The fixing screws of an aluminium tooling plate lie at the bottom of two long slots, where chips collect. Design a strip that closes one slot.

The slot is 125 mm long and open at both ends. From the plate's top it is 9 mm wide for the first 3.5 mm, then 10 mm wide down to its floor at 6.5 mm. The screw heads end level with that floor. Nothing may stand above the plate's top, because tooling is laid across it.

The strip goes in and out by hand whenever the plate is removed, with no more than a small hook to lift it. It must not creep out endwise as the plate is driven back and forth. There is oil mist, and up to 60 °C. Yearly quantity: 600.

The slot's undercut is the fastening: 0.5 mm a side below a 3.5 mm lip. A soft strip can snap in behind it, so I extrude it in TPE and cut it to 125 mm. The TPE is a soft polyurethane grade (TPU), which stands the oil mist at 60 °C; the common styrene-based grades swell in oil.

Two legs reach down 6 mm, 0.5 mm short of the floor and the screw heads. Each has a barb that catches under the lip, and tapers below it to find its way in. A slit between them, 1.4 mm wide and 4 mm high, lets them close as they pass the neck.

Barbs alone would let the strip creep along the slot. Above them it is therefore 9.4 mm wide in the 9 mm neck, and this squeeze holds it lengthwise. The highest part of its top lies 0.4 mm below the plate's top, and the rest 1 mm below the plate's top. Flush would leave no margin: a soft extrusion varies by about 0.25 mm here, and the 4% squeeze would lift the 2 mm above the slit by about 0.1 mm, so the strip could stand 0.35 mm above the plate. Drawn 0.4 mm lower, it stays below the plate's top even then. A 4.5 mm hole halfway along takes the hook that lifts it out.

The part in CadQuery (millimetres):

```python
"""Slot cover, extruded in soft polyurethane (TPU)."""

import cadquery as cq

LEAD_IN = 0.5
PLATE_L = 125
SCREW_SLOT_X, SCREW_SLOT = 26.5, (9, 3.5, 10, 6.5)  # under the slot covers
STEP_X, STEP_DEPTH, SLIT_W, SLIT_H, BARB, PRY_X, PRY_D = 28, 1, 1.4, 4, 0.5, 25, 4.5
SLOT_GRIP = 0.2  # a side: keeps the soft slot covers from creeping out endwise
TOP_DROP = 0.4  # keeps the highest part below the plate's top at any tolerance of the extrusion


def slot_cover_corners():
    neck, lip, _, depth = SCREW_SLOT
    x, flank, step, foot = neck / 2, neck / 2 + SLOT_GRIP, STEP_X - SCREW_SLOT_X, -depth + LEAD_IN
    return [
        (-flank, -STEP_DEPTH), (-flank, -lip), (-x - BARB, -lip), (-x + BARB, foot),
        (step, foot), (step, foot + SLIT_H), (step + SLIT_W, foot + SLIT_H), (step + SLIT_W, foot),
        (x - BARB, foot), (x + BARB, -lip), (flank, -lip), (flank, -TOP_DROP), (step, -TOP_DROP), (step, -STEP_DEPTH)]


result = (
    cq.Workplane("XZ")
    .polyline(slot_cover_corners())
    .close()
    .extrude(PLATE_L / 2, both=True)
    .copyWorkplane(cq.Workplane("XY"))
    .pushPoints([(PRY_X - SCREW_SLOT_X, 0)])
    .hole(PRY_D)
)
```
